Close the rear end of a robot arm's base and shoulder joints, over the electronics, so that tea and dust stay out (IP54) and a technician can open it again.

The datum is the plane of the housing's rim and its centre, with +x toward the housing's branch and height positive outward. The rim is 110 mm outside. Its seat is a 105.4 mm bore, 5.5 mm deep, with a 30° lead-in over the first 1 mm. Three lugs with M2.5 threads, 4 mm deep, have their faces at −5.5 mm. They lie on a 64 mm circle centred at x = −1.5, at 52°, 172° and 292°. Wires within 40 mm of the centre need room up to +3 mm, except at the lugs.

No fastening may show: a separate disc, 84 mm across, will cover the middle, centred at x = 5 and sunk 1 mm. Two per arm, 2,000 a year. The load is a knock or a leaning hand.

A shape with a seal groove, screw wells and a domed outside suits injection moulding, and 2,000 a year can bear a tool with slides for the groove. PC-ABS takes knocks.

The cap sits on the rim, and a 5 mm deep lip enters the bore. An O-ring of 1.5 mm cord lies in the lip's groove, 102.9 mm across, which leaves 1.25 mm to the bore: a squeeze of 0.25 mm. The seal is radial, so it doesn't depend on how hard the screws pull.

Three hollow bosses reach down to the lugs. Each has 2 mm of plastic under its screw head, so an M2.5 × 6 uses the lug's full 4 mm of thread. The wells open into the disc's recess, 84.3 mm across and 1 mm deep, and the disc hides them. The roof below the recess is 2 mm thick, with its inside at +4 mm, clear of the wires. Since the O-ring holds the cap fast, a 6 mm notch at the rim takes a screwdriver; a second one serves the disc.

The three 3.1 mm screw holes lead past the O-ring into the housing, and left open they would miss IP54; the disc reaches only 0.7 mm beyond the outermost well, too little to seal it. So each screw head is bedded in silicone sealant on its well's floor. The sealant is a neutral-cure one of the alkoxy type, since the kind that smells of vinegar corrodes the copper of the electronics, and the neutral oxime type can attack copper too and crack polycarbonate under stress. It peels off, and the technician beds the heads afresh after every opening.

The model, in CadQuery:

```python
"""Cap 25."""

import math
import cadquery as cq

CLEARANCE = {2.5: 2.9}
SMALL = 2.5  # thread of brakes, boards and caps
CAP_TILT = 9
CAP_HEIGHT = 7
CAP_LAND = 1.3
CAP_WALL = 2
DISC_SINK = 1
CAP_SEAT = 5.5
RIM_DEPTH = 9.5
WELL_R = 2.7
CAP_LIP, CAP_CORD, CAP_GROOVE, CAP_SQUEEZE = 5, 1.5, (-4, -2), 0.25
PRY_W, PRY_IN, PRY_H = 6, 1.6, 0.6  # notches for a screwdriver under a cap's rim and under its disc

# outside
rim_r = 55
disc_r = 42
disc_x = 5
# housing and spigot
seat_r = 52.7
lug_r = 32
lug_angles = (52, 172, 292)  # of the cap's screws, between the ways to the cartridge's


def polar(r, angle):
    return r * math.cos(math.radians(angle)), r * math.sin(math.radians(angle))


def cap_screws(solid, z=-CAP_SEAT):
    """In the frame of the rim and its cap. They lie under the disc, and go into lugs of the housing"""
    shift = -RIM_DEPTH * math.tan(math.radians(CAP_TILT))
    return (
        cq.Workplane("XY", origin=(shift, 0, z))
        .pushPoints([polar(lug_r, a) for a in lug_angles])
        .eachpoint(lambda loc: solid.moved(loc))
    )


def pry_notch(r, z, height, x=0):
    return cq.Workplane("XY", origin=(x, r - PRY_IN, z)).box(PRY_W, 8, height, centered=(True, False, False))


def cap_skin():
    top = disc_r + 1.2
    sections = []
    for t in (0, 0.5, 1):
        inward = 0.6 * t + 0.4 * t * t
        center = cq.Vector(disc_x * inward, 0, CAP_LAND + (CAP_HEIGHT - CAP_LAND) * t)
        sections.append(cq.Wire.makeCircle(rim_r - (rim_r - top) * inward, center, cq.Vector(0, 0, 1)))
    dome = cq.Workplane(obj=cq.Solid.makeLoft(sections))
    return cq.Workplane("XY").circle(rim_r).extrude(CAP_LAND).union(dome)


def cap_recess():
    """The disc's seat, and the wells of the screws that it hides."""
    floor = CAP_HEIGHT - DISC_SINK
    hole = cq.Solid.makeCylinder(CLEARANCE[SMALL] / 2 + 0.1, CAP_WALL)  # sealed by silicone under the screw's head
    well = cq.Solid.makeCone(WELL_R, WELL_R + 0.15, floor + CAP_SEAT - CAP_WALL)
    return (
        cq.Workplane("XY", origin=(disc_x, 0, floor))
        .circle(disc_r + 0.15)
        .extrude(DISC_SINK + 1)
        .union(pry_notch(disc_r, floor - PRY_H, CAP_WALL, disc_x))
        .union(cap_screws(hole))
        .union(cap_screws(well, CAP_WALL - CAP_SEAT))
    )


def make_cap():
    lip, land = seat_r - CAP_CORD + CAP_SQUEEZE, seat_r - 0.2
    roof, (low, high) = CAP_HEIGHT - DISC_SINK - CAP_WALL, CAP_GROOVE
    hollow = (
        cq.Workplane("XY")
        .circle(lip - 1.4)
        .workplane(offset=roof)
        .moveTo(0.6 * disc_x, 0)
        .circle(disc_r + 2.5)
        .loft()
    )
    # with the O-ring's groove
    skirt = (
        cq.Workplane("XZ")
        .polyline([(land, 0), (lip - 1.4, 0), (lip - 1.3, -CAP_LIP), (land - 0.3, -CAP_LIP), (land, low - 0.4),
                   (land, low), (lip, low), (lip, high), (land, high)])
        .close()
        .revolve(360, (0, 0, 0), (0, 1, 0))
    )
    boss = cq.Solid.makeCone(WELL_R + 1.3, WELL_R + 1.45, roof + CAP_SEAT + 0.5)
    return (
        cap_skin()
        .cut(hollow)
        .union(skirt)
        .cut(pry_notch(rim_r, 0, PRY_H))
        .union(cap_screws(boss))
        .cut(cap_recess())
    )


result = make_cap()
```
